The lower end of a door hinge's spring is held by a zinc cap inside the barrel. This pin ties that cap to the leaf. Distances are from the barrel's axis, which the pin crosses at a right angle.

- Barrel: aluminium, walls from 6 to 8 mm on both sides, each with a 2.5 mm drilled hole.
- Cap: plug of 11.88 mm with a 2.5 mm hole through it. Before fitting, that hole may sit up to 0.45 mm out of line.
- Torque on the cap: 3.2 N m, varying with each opening of the door.
- It must not work loose in 400,000 openings, but a repairer must be able to remove it.
- The other leaf sweeps past, so nothing may stand more than 11 mm out on the entry side, or past the barrel on the far side.
- The entry side is in view, indoors with some damp.
- Quantity: 50,000 a year.

Nobody adjusts this joint, so a driven pin is enough. It is cold headed from C10C wire, knurled, then zinc plated and passivated black.

The knurl measures 2.6 mm in 2.5 mm holes. That 0.1 mm grips both walls and the cap, so the joint has no play to hammer in. In shear the pin has plenty in hand: 3.2 N m over the 13.5 mm between its bearings in the walls is about 240 N, or 45 MPa.

It is 16 mm long under the head, the full width of the barrel, so both walls hold it and nothing stands out behind. The last millimetre tapers to 1.5 mm. This point enters a hole up to 0.5 mm out of line and draws the cap into place.

The head, 5 mm across and 1.7 mm high, stops the pin at its depth and reaches 9.7 mm from the axis. Its rounded edge suits a part in view. A punch on the far end drives it out.

The part in FreeCAD (millimetres):

```python
"""Anchor pin. Knurled, and driven up to its head; a punch from the far side takes it out. Head above z = 0; the barrel's axis is at z = -8."""

import FreeCAD as App
import Part
from FreeCAD import Vector

BARREL_D = 16
EDGE_R = 0.4  # under the head's rim
PIN_L = BARREL_D
TIP_D, TIP_L = 1.5, 1  # finds a seated cap's hole and draws it into line
ANCHOR_D = 2.6  # over the knurl
HEAD_D, HEAD_H, HEAD_R = 5, 1.7, 1

head = Part.makeCylinder(HEAD_D / 2, HEAD_H)
head = head.makeFillet(HEAD_R, [e for e in head.Edges if e.CenterOfMass.z > HEAD_H - 0.01])
head = head.makeFillet(EDGE_R, [e for e in head.Edges if e.CenterOfMass.z < 0.01])

shank = Part.makeCylinder(ANCHOR_D / 2, PIN_L - TIP_L, Vector(0, 0, TIP_L - PIN_L))
tip = Part.makeCone(TIP_D / 2, ANCHOR_D / 2, TIP_L, Vector(0, 0, -PIN_L))

result = head.multiFuse([shank, tip]).removeSplitter()
Part.show(result)
```
